A navigation lidar on top of a truck's gantry must be levelled once and then stay level, even if the whole head is taken off and put back. This part is the lower half of its levelling mount. Measure from the lidar's axis, x rearward.

- It lies on the gantry's flat top sheet, which has M4 threads at (−12, ±76) and (34, ±76).
- The lidar sits on an upper plate, 28 mm clear above this part, with M6 threads at (−86, 0) and (19, ±55). A compression spring, 14 mm in diameter, stands round each of these points and pushes the plates apart.
- The sheet has 12 mm openings under those three points, so that a key can reach up from below.
- Cables pass down the axis through a bush for a 30 mm hole.
- The sheet narrows forward: it is 296 mm wide at x = −22, 172 mm at −66 and 64 mm at −106, where it ends.
- 200 a year.

If the levelling screws stood in the gantry itself, removing the lidar would undo the setting. A base of its own lets lidar, springs and screws come off as one set, held by four M4 screws.

Three 6.6 holes take the M6 levelling screws from below. Their heads bear on the base's underside and sit in the sheet's openings, where a key reaches them.

The plate is 6 mm mild steel. The springs push down on it close to the holes, and any bending there would show up as lidar tilt.

Its outline follows its points: 174 wide at the rear, to take in the M4 screws at ±76, then tapering to a rounded front end about the single levelling screw. That keeps it on the narrowing sheet. A 30 mm hole passes the cables. The plate has four further 4.5 holes. Being flat, it is laser-cut in one go and powder coated.

The part in build123d (millimetres):

```python
"""Lidar base."""

import math
from functools import cache
from build123d import *

LIDAR_X = 238
LIDAR_T = 6
LEVEL_SCREWS, BASE_SCREWS = [(152, 0), (257, -55), (257, 55)], [(x, y) for x in (226, 272) for y in (-76, 76)]
BASE_HOLES = [(x, s * y) for x, y in ((162, 20), (262, 23)) for s in (-1, 1)]
LIDAR_HOLE = 30
CLEAR = {3: 3.4, 4: 4.5, 5: 5.5, 6: 6.6, 8: 9, 10: 11, 12: 13.5, 16: 17.5}
CUT = Mode.SUBTRACT
MIDDLE = [(0, 0)]
STANDING = (Align.CENTER, Align.CENTER, Align.MIN)


def sin(a):
    return math.sin(math.radians(a))


def tan(a):
    return math.tan(math.radians(a))


def symmetric_v(half):
    """An outline from its half at positive v."""
    return half + [(p[0], -p[1], *p[2:]) for p in reversed(half)]


def outline(points):
    """A polygon; a third number rounds that corner."""
    corners, edges = [], []
    for before, (u, v, *radius), after in zip(points[-1:] + points[:-1], points, points[1:] + points[:1]):
        p = Vector(u, v)
        if radius:
            a, b = (Vector(before[:2]) - p).normalized(), (Vector(after[:2]) - p).normalized()
            half, r = a.get_angle(b) / 2, radius[0]
            corners.append((p + a * (r / tan(half)), p + (a + b).normalized() * (r / sin(half) - r), p + b * (r / tan(half))))
        else:
            corners.append((p,))
    for corner, following in zip(corners, corners[1:] + corners[:1]):
        if len(corner) == 3:
            edges.append(Edge.make_three_point_arc(*corner))
        if (following[0] - corner[-1]).length > 1e-6:
            edges.append(Edge.make_line(corner[-1], following[0]))
    with BuildSketch() as sketch:
        add(Face(Wire(edges)))
    return sketch.sketch


def station(axis, span):
    """The plane at which a feature along that axis starts: x has (y, z), y has (x, z), z has (x, y)."""
    return {"x": Plane.YZ.offset(min(span)), "y": Plane.XZ.offset(-max(span)), "z": Plane.XY.offset(min(span))}[axis]


def prism(axis, sketch, span, mode=Mode.ADD):
    plane = station(axis, span)
    extrude(plane * sketch, amount=max(span) - min(span), dir=plane.z_dir, mode=mode)


def rounds(axis, d, spots, span, mode=Mode.ADD):
    with Locations(*[station(axis, span).location * Pos(*spot) for spot in spots]):
        Cylinder(d / 2, max(span) - min(span), align=STANDING, mode=mode)


def holes(axis, d, spots, span):
    rounds(axis, d, spots, span, CUT)


@cache
def make_lidar_base():
    with BuildPart() as base:
        prism("z", outline(symmetric_v([(44, 87, 4), (-22, 87, 4), (-24, 70, 8), (-62, 60, 30), (-98, 24, 20)])), (0, LIDAR_T))
        holes("z", LIDAR_HOLE, MIDDLE, (0, LIDAR_T))
        holes("z", CLEAR[6], [(x - LIDAR_X, y) for x, y in LEVEL_SCREWS], (0, LIDAR_T))
        holes("z", CLEAR[4], [(x - LIDAR_X, y) for x, y in BASE_SCREWS + BASE_HOLES], (0, LIDAR_T))
    return base.part


result = make_lidar_base()
```
